The outer side of a robot wrist's reducer must be closed against dust and splashes, and the space behind the lid holds grease that is pumped in from outside. The reducer's fixed flange is 224 mm across; on it stands a fixed boss 170 mm across and 14 high, and inside that a carrier of 140 mm turns, 12 mm above the flange. Twelve M8 screws, class 12.9, on a 198 mm circle go through lid and flange into the wrist housing, and also hold the reducer. Every gram counts at the end of the arm; 200 are built a year.

For low mass I cast it in A356, hardened to T6, and at 200 a year sand is the cheap mould. It draws straight off its core, and only the seat is turned.

A bore of 170.1 mm, 16 deep, centres the cover on the reducer's boss and leaves 2 mm over it. The rim, 26 mm thick, lies on the flange, with a liquid gasket between them that keeps grease in and dust and splashes out. The dome above it has side walls and a roof of 8 mm, with its inside 56 mm above the flange, well clear of the turning carrier. The side walls carry little but the grease, and at 13 to 15 mm they would put about 0.28 kg more on the end of the arm. So the dome's outside is only 164 mm across at its foot and 148 at its top.

The screws hold the reducer too, so they are tightened fully. At 29 kN a bare head would dent the aluminium; a hardened washer 16 mm across keeps the pressure near 210 MPa. That is why the casting must be T6, with a strength of at least 234 MPa: as cast it has about 160, and would yield under the washers and let the screws slacken. Counterbores of 17 mm, 10 deep, sink washer and head flush and leave 16 mm to clamp. An M10 x 1 thread in the roof's centre takes the grease nipple.

The model, in FreeCAD:

```python
"""Dome cover."""

import math
import FreeCAD as App
import Part
from FreeCAD import Vector

CLEARANCE = {3: 3.4, 4: 4.5, 5: 5.5, 6: 6.6, 8: 9, 10: 11, 12: 13.5, 16: 17.5, 20: 22}
WASHERS = {8: (8.4, 16, 1.6), 10: (10.5, 20, 2), 12: (13, 24, 2.5)}  # ISO 7089, hardened: they keep the heads under 210 MPa on cast aluminium
STOCK = 3  # left on castings for machining
LEAD_IN = 0.8
SPIGOT = 170
FLANGE_TOP = 26
GRIP = 16


def polar(radius, angle):
    return radius * math.cos(math.radians(angle)), radius * math.sin(math.radians(angle))


def ring(d, count, first=0.0):
    return [polar(d / 2, first + 360 * k / count) for k in range(count)]


def traced(corners):
    """Closed wire of lines and arcs through corners (diameter, z[, radius])."""
    points = [Vector(c[0] / 2, 0, c[1]) for c in corners]
    runs = []
    for k, corner in enumerate(corners):
        here = points[k]
        if len(corner) < 3:
            runs.append([here])
            continue
        back = (points[k - 1] - here).normalize()
        on = (points[(k + 1) % len(points)] - here).normalize()
        half = back.getAngle(on) / 2
        reach = corner[2] / math.tan(half)
        middle = (back + on).normalize() * (corner[2] / math.sin(half) - corner[2])
        runs.append([here + back * reach, here + middle, here + on * reach])
    edges = []
    for k, run in enumerate(runs):
        if len(run) == 3:
            edges.append(Part.Arc(*run).toShape())
        after = runs[(k + 1) % len(runs)][0]
        edges.append(Part.LineSegment(run[-1], after).toShape())
    return Part.Wire(edges)


def turned(corners):
    """A round piece along z."""
    return Part.Face(traced(corners)).revolve(Vector(0, 0, 0), Vector(0, 0, 1), 360)


outer = [(224, -STOCK), (222, FLANGE_TOP, 4), (164, FLANGE_TOP, 4), (148, 63, 10), (120, 64)]
inner = [(164, -STOCK), (162, 13), (152, 15), (136, 54, 8), (0, 56), (0, 64)]
cover = turned(outer + inner[::-1])

# Machined flange face
cover = cover.cut(Part.makeCylinder(228 / 2, STOCK + 0.5, Vector(0, 0, -STOCK - 0.5)))

# Seat for the reducer's spigot, with a lead-in
seat_d = SPIGOT + 0.1
cover = cover.cut(turned([
    (0, 16),
    (seat_d, 16),
    (seat_d, LEAD_IN),
    (seat_d + 2 * LEAD_IN, 0),
    (seat_d + 2 * LEAD_IN, -0.5),
    (0, -0.5),
]))

# Clearance holes for the M8 case bolts, counterbored for their washers
holes = []
for x, y in ring(198, 12, 15):
    holes.append(Part.makeCylinder(CLEARANCE[8] / 2, GRIP + 1, Vector(x, y, -0.5)))
    holes.append(Part.makeCylinder((WASHERS[8][1] + 1) / 2, FLANGE_TOP - GRIP + 1, Vector(x, y, GRIP)))

# M10 x 1 port for a DIN 71412 nipple or a screw plug
holes.append(Part.makeCylinder(10 / 2, 10.5, Vector(0, 0, 54.5)))

for hole in holes:
    cover = cover.cut(hole)

result = cover.removeSplitter()
Part.show(result)
```
